A sweeper's unpowered front wheel turns on a fixed stub axle. The hub joins wheel and brake drum to the bearings.

Datum: the face that the drum seats on, outward positive.
- Inner bearing cup: 55 mm outside, from −57 to −40 mm, with a 55 × 7 mm shaft seal inboard of it.
- Outer cup: 52 mm outside, from −16.25 to 0 mm. A press-in cap of 52 mm closes the outer end.
- The cups turn with the hub and mustn't creep.
- Drum (6 mm) and wheel disc (4 mm) have 60.2 mm centre bores. Four M12 × 1.5 bolts on a 100 mm circle hold both; their tips reach −16 mm.
- The brake's back plate lies at −69 mm. Its shoes leave a 140 mm circle free up to −28 mm, and the drum leaves 156 mm beyond.
- Loads: 4.6 kN on the wheel, and 900 N·m from a kerb.
- 300 a year.

Everything here is round and has to run true, so the hub is turned from a C45 billet, tapped and zinc-plated. At 300 a year a forging die isn't needed.

The cups turn with the hub, so their seats are 0.08 mm under size: 54.92 and 51.92 mm. Between them a 46 mm bore leaves a shoulder for each cup. The inner seat runs on to the hub's end at −65 mm and also takes the seal. That end stays 4 mm clear of the brake plate.

The body is 70 mm across, which leaves 7.5 mm of wall round the inner cup. The flange is 128 mm across and 12 mm thick, with four tapped holes. A kerb's 900 N·m pulls up to 9 kN on a bolt, when two of the four stand in line with the blow, which the 12 mm of thread carries easily.

A 60 mm spigot runs 19 mm out from the seat face. It centres drum and wheel, and holds the cap inside.

The model, in build123d:

```python
"""Wheel hub. The origin is the wheel's middle, 21 inboard of the face that the drum seats on; z points outward."""

import math
from build123d import *

WHEEL_FACE = 27
WHEEL_PCD = 100
BEARING_OD = 52
BEARING_AT = (-36, 4.75)
INNER_OD = 55
INNER_W = 17
HUB_ENDS = (-44, 40)
HUB_FLANGE = 12
DRUM_T = 6
HUB_FACE = WHEEL_FACE - DRUM_T


def sin(degrees):
    return math.sin(math.radians(degrees))


def cos(degrees):
    return math.cos(math.radians(degrees))


def tan(degrees):
    return math.tan(math.radians(degrees))


def ring_of(radius, count, start=45):
    return [(radius * cos(start + k * 360 / count), radius * sin(start + k * 360 / count)) for k in range(count)]


def trace(corners, closed=True):
    """Lines and arcs through corners (point, radius)."""
    stops = []
    for k, (here, radius) in enumerate(corners):
        if not radius or not closed and k in (0, len(corners) - 1):
            stops.append((here, None, here))
            continue
        back, on = (corners[k - 1][0] - here).normalized(), (corners[(k + 1) % len(corners)][0] - here).normalized()
        half = back.get_angle(on) / 2
        stops.append((here + back * radius / tan(half), here + (back + on).normalized() * (radius / sin(half) - radius), here + on * radius / tan(half)))
    edges = []
    for k, (start, middle, end) in enumerate(stops):
        if middle is not None:
            edges.append(Edge.make_three_point_arc(start, middle, end))
        if (closed or k < len(stops) - 1) and (stops[(k + 1) % len(stops)][0] - end).length > 1e-6:
            edges.append(Edge.make_line(end, stops[(k + 1) % len(stops)][0]))
    return Wire(edges)


def outline(corners, plane=Plane.XY, radius=0):
    """A sketch through corners (x, y) or (x, y, radius)."""
    turn = sum(a[0] * b[1] - a[1] * b[0] for a, b in zip(corners, corners[1:] + corners[:1]))
    return plane * Face(trace([(Vector(*c[:2]), c[2] if len(c) > 2 else radius) for c in corners[:: 1 if turn > 0 else -1]]))


def holes(d, spots, plane=Plane.XY, depth=4000):
    with Locations([Location(plane) * Pos(*s) for s in spots]):
        Cylinder(d / 2, depth, mode=Mode.SUBTRACT)


def turned(profile, mode=Mode.ADD):
    revolve(outline(profile, Plane.XZ), Axis.Z, mode=mode)


CUP_PRESS = 0.08

with BuildPart() as p:
    (inner, outer), back, shoulder = HUB_ENDS, HUB_FACE - HUB_FLANGE, BEARING_AT[0] + INNER_W
    big, seat = (INNER_OD - CUP_PRESS) / 2, (BEARING_OD - CUP_PRESS) / 2
    turned([(big + 0.5, inner), (34, inner), (35, inner + 1), (35, back), (64, back), (64, HUB_FACE), (30, HUB_FACE), (30, outer - 1), (29, outer), (seat + 0.5, outer),
            (seat, outer - 0.5), (seat, BEARING_AT[1]), (23, BEARING_AT[1]), (23, shoulder), (big, shoulder), (big, inner + 0.5)])
    holes(12, ring_of(WHEEL_PCD / 2, 4))

result = p.part
```
